Needed: the pinion on the servo motor that swings a robot arm, 40 a year. All depths are measured down from the motor's flange face.

- Motor shaft: 35 mm diameter, 79 mm long. Its round-ended key is 10 mm wide, stands 3 mm proud and lies between depths 16 and 75.
- Keep 10 mm clear under the flange.
- It drives a gear of module 3 with 86 teeth and 20° pressure angle, at a centre distance of 165 mm. That gear's teeth lie between depths 52 and 76.
- The motor is lowered in with the pinion already on it, through a hole of 88 mm that ends at depth 86.
- Torque 100 N m at peak, both ways, up to 3,000 rpm.
- Runs in grease; no water gets in.

Module and centre distance leave 24 teeth, so the tip diameter is 78 mm and the pinion passes the 88 mm hole with 5 mm all round.

I hob it from 16MnCr5 and case-harden it. The tooth force is 100 / 0.036 = 2.8 kN, and over the 24 mm in mesh the root sees about 115 MPa. The teeth are 30 mm wide, from depth 48 to 78, and overlap the gear by 4 mm above and 2 mm below, which takes up errors in height.

Above the teeth a 56 mm hub, 38 mm long, reaches up to depth 10. It lets the bore cover the whole key, which then bears over its 49 mm of straight side with 5.7 kN / (49 × 3) = 39 MPa. An M8 set screw in the hub, a quarter turn from the keyway, holds the pinion along the shaft. The hub's wall of 10.5 mm takes the full length of a 10 mm screw.

The part in build123d (millimetres):

```python
"""Swing pinion. z = 0 is the lower end of the teeth, at depth 78, and z points up to the motor's flange."""

import math
from typing import NamedTuple
from build123d import *

X, Y, Z = Vector(1, 0, 0), Vector(0, 1, 0), Vector(0, 0, 1)


def toward(origin, way, across=None):
    """A place whose z points along way and whose x points across."""
    return Plane(origin, across or (Y if abs(Vector(way).X) > 0.9 else X), way).location


def circle_of(count, pcd, z=0, phase=0):
    return [Rot(0, 0, phase + 360 * k / count) * Pos(pcd / 2, 0, z) for k in range(count)]


FLIP = Rot(180, 0, 0)
SIDES = (-1, 1)
PITCH = {3: 0.5, 4: 0.7, 5: 0.8, 6: 1, 8: 1.25, 10: 1.5, 12: 1.75, 16: 2, 20: 2.5}
LEAD_IN = 0.6


class Bolts(NamedTuple):
    """A set of screws. The places lie on the tapped face, with z toward the heads."""

    d: int
    length: float
    grip: float
    places: list

    @property
    def depth(self):
        return self.length - self.grip + 2 * PITCH[self.d]

    def at(self, *frames):
        return self._replace(places=[frame * place for frame in frames for place in self.places])


class Seat(NamedTuple):
    """A machined round recess with a lead-in. Its place lies on the mouth, with z out of the metal."""

    at: Location
    d: float
    depth: float


class Motor(NamedTuple):
    """An AC servo with brake and encoder. The flange lies on z = 0 and the shaft points down."""

    square: float
    pilot: float
    length: float
    shaft: tuple
    key: tuple
    bolts: Bolts
    one_plug: bool = False

    def seat(self, at):
        return Seat(at, self.pilot, 6)


class Gear(NamedTuple):
    """A spur gear with its teeth from z = 0 to width and its hub (diameter, length) above them."""

    module: float
    teeth: int
    width: float
    bore: float
    keyway: tuple
    hub: tuple = None


FLOOR = Location()
MAIN_MOTOR = Motor(180, 114.3, 265, (35, 79), (10, 3.3, 1), Bolts(12, 35, 18, circle_of(4, 200, phase=45)))
SWING_PINION = Gear(3, 24, 30, 35, MAIN_MOTOR.key, (56, 38))


def outline(points):
    """A face through (x, y) corners; a third number rounds that corner, or chamfers it if negative."""
    if sum(a[0] * b[1] - a[1] * b[0] for a, b in zip(points, [*points[1:], points[0]])) < 0:
        points = points[::-1]
    with BuildSketch() as sketch:
        Polygon(*[p[:2] for p in points], align=None)
        for x, y, size in [p for p in points if len(p) == 3]:
            corner = vertices().sort_by_distance((x, y, 0))[0]
            fillet(corner, size) if size > 0 else chamfer(corner, -size)
    return sketch.sketch


def oblong(width, height, radius=0):
    return outline([(x * width / 2, y * height / 2, radius)[: 3 if radius else 2] for x, y in ((-1, -1), (1, -1), (1, 1), (-1, 1))])


def prism(face, height, at=FLOOR, taper=0):
    with BuildPart() as part:
        extrude(face, height, taper=taper)
    return at * part.part


def turned(profile, at=FLOOR):
    """A body of revolution about z through (diameter, height) corners."""
    face = Plane.XZ * outline([(p[0] / 2, *p[1:]) for p in profile])
    with BuildPart() as part:
        revolve(face, Axis.Z)
    return at * part.part


def rounds(places, d, low, high, mode=Mode.ADD):
    add([at * Solid.make_cylinder(d / 2, high - low, Plane.XY.offset(low)) for at in places], mode=mode)


def holes(places, d, low, high=0):
    rounds(places, d, low, high, Mode.SUBTRACT)


def tap(bolts, depth=None):
    holes(bolts.places, bolts.d, -(depth or bolts.depth))


def bore(*seats):
    for at, d, depth in seats:
        add(turned([(0, -depth), (d, -depth), (d, -LEAD_IN), (d + 2 * LEAD_IN, 0), (0, 0)], at), mode=Mode.SUBTRACT)


def keyed_bore(d, keyway, low, high):
    holes([FLOOR], d, low, high)
    if keyway:
        width, depth, copies = keyway
        add([prism(oblong(d / 2 + depth, width), high - low, at) for at in circle_of(copies, d / 2 + depth, low)], mode=Mode.SUBTRACT)


BACKLASH, PRESSURE_ANGLE = 0.12, math.radians(20)


def half_tooth(module, teeth, radius):
    """Half the angle that an involute tooth takes up at a radius."""
    at = math.acos(min(1, module * teeth / 2 * math.cos(PRESSURE_ANGLE) / radius))
    return (math.pi * module / 2 - BACKLASH) / (module * teeth) + math.tan(PRESSURE_ANGLE) - PRESSURE_ANGLE - math.tan(at) + at


def set_screw(gear):
    """The screw through a pinion's hub, a quarter turn from its key."""
    d, length = (8, 10) if gear.bore > 30 else (6, 8)
    return Bolts(d, length, 0, [toward((0, -gear.hub[0] / 2, gear.width + gear.hub[1] / 2), -Y)])


gear = SWING_PINION

pitch = gear.module * gear.teeth / 2
root, tip = pitch - 1.25 * gear.module, pitch + gear.module
foot = max(root, pitch * math.cos(PRESSURE_ANGLE))

def flank(k, side, radius):
    angle = 2 * math.pi * k / gear.teeth + side * half_tooth(gear.module, gear.teeth, radius)
    return Vector(radius * math.cos(angle), radius * math.sin(angle))

edges = []
for k in range(gear.teeth):
    for side in SIDES:
        edges.append(Edge.make_three_point_arc(*(flank(k, side, r) for r in (foot, (foot + tip) / 2, tip))))
        if foot > root:
            edges.append(Edge.make_line(flank(k, side, root), flank(k, side, foot)))
    edges += [Edge.make_three_point_arc(*(flank(k, side, tip) for side in (-1, 0, 1))), Edge.make_line(flank(k, 1, root), flank(k + 1, -1, root))]
length = gear.width + (gear.hub[1] if gear.hub else 0)
with BuildPart() as part:
    extrude(Face(Wire(edges)), gear.width, dir=Z)
    if gear.hub:
        rounds([FLOOR], gear.hub[0], gear.width, length)
        tap(set_screw(gear))
    keyed_bore(gear.bore, gear.keyway, 0, length)
    bore(Seat(FLIP, gear.bore, 1), Seat(Pos(0, 0, length), gear.bore, 1))

result = part.part
```
